- The moving wall of a pump chamber in an oil-free laboratory vacuum pump. It also seals the chamber's edge and is the only guide for the rod's top.
- Datum: the clamping plane, at mid-stroke; z up; mm.
- Edge: sits in a recess of diameter 57.2, 2.5 deep, under a flat plate. The space inside diameter 52 is free. Squeeze 15 to 25%.
- Rod's steel stud: ends in a plate of diameter 26, z = −3.8 to −1.8, on a boss of diameter 10. The part must stay on this plate.
- Motion: the stud rises 2.56, falls 2.44 and rocks 2.9° each way, 2,800 times a minute.
- Chamber roof: z = 2.9 over the middle 38, falling to 0 at diameter 52. Space left at the top costs vacuum.
- Load: full vacuum above, up to 155 N on the stud, or 0.5 bar gauge above.
- Air, water and ethanol vapour.
- 10,000 a year.

EPDM suits water and ethanol vapour and bends 47 times a second. It is moulded and vulcanised directly onto the stud's plate. A polyamide fabric ply inside, not drawn, bears the pressure.

The web runs from 30 to 52 mm diameter and is 1.2 mm thick at its crest. It is moulded as an arch 1.6 mm high, which gives about 0.6 mm of spare length. The stroke needs √(11² + 2.56²) − 11 = 0.29 mm, so the web rolls where a flat one would have to stretch. Toward the plate it thickens to 3.8 mm, which spreads the bend and keeps it off the steel's edge.

Over the plate lies 1.8 mm of rubber. At top centre this fills the chamber to within 0.34 mm of the roof. Under the plate a lip reaches 3.5 mm inward, so the upward pull of the vacuum does not hang on the bond alone.

The rim is 3 mm thick in a 2.5 mm recess, a squeeze of 17%. It has 0.4 mm of room all round to spread.

The model, in CadQuery:

```python
"""Diaphragm. Origin at the middle of its top face. A 0.3 ply of polyamide fabric runs through it from rim to rim and bears the pressure; it is not drawn.
Drawn as moulded: the rod rocks its middle by 3 degrees and the rim is squeezed by 17 %."""

import math

import cadquery as cq

CHAMBER_D = 52
DIAPHRAGM_D = 56.4
RIM_T = 3
RECESS_H = 2.5
WEB_D, WEB_T, WEB_RISE = 30, 1.2, 1.6  # the web arches from this diameter to the rim
TAPER_D, TAPER_Z = 36, -0.7  # from here the web's underside falls away to the stud's plate, so that vacuum bends it over a length
STUD_D = 26
STUD_TOP = 1.8
STUD_T = 2

r, root, rim, hub = CHAMBER_D / 2, WEB_D / 2, DIAPHRAGM_D / 2, STUD_D / 2
crest, bead, under = (root + r) / 2, (RIM_T - RECESS_H) / 2, -STUD_TOP - STUD_T
bulge = math.sqrt(0.5)  # middle of the 1 mm fillet between web and rim

result = (
    cq.Workplane("XZ")
    .moveTo(root, 0)
    .spline([(crest, WEB_RISE), (r, 0)], tangents=[(1, 0), (1, 0)], includeCurrent=True)
    .polyline(
        [(r + 0.3, bead), (rim, bead), (rim, bead - RIM_T), (r + 0.3, bead - RIM_T), (r + 0.3, -WEB_T - 1)],
        includeCurrent=True,
    )
    .threePointArc((r - 0.7 + bulge, -WEB_T - 1 + bulge), (r - 0.7, -WEB_T))
    .spline(
        [(crest, WEB_RISE - WEB_T), (TAPER_D / 2, TAPER_Z), (hub + 1.2, under)],
        tangents=[(-1, 0), (-1, -1)],
        includeCurrent=True,
    )
    .polyline(
        [
            (hub + 1.1, under - 1.5),
            (hub - 3, under - 1.5),
            (hub - 3.5, under),
            (hub, under),
            (hub, -STUD_TOP),
            (0, -STUD_TOP),
            (0, 0),
        ],
        includeCurrent=True,
    )
    .close()
    .revolve(360, (0, 0, 0), (0, 1, 0))
)
```
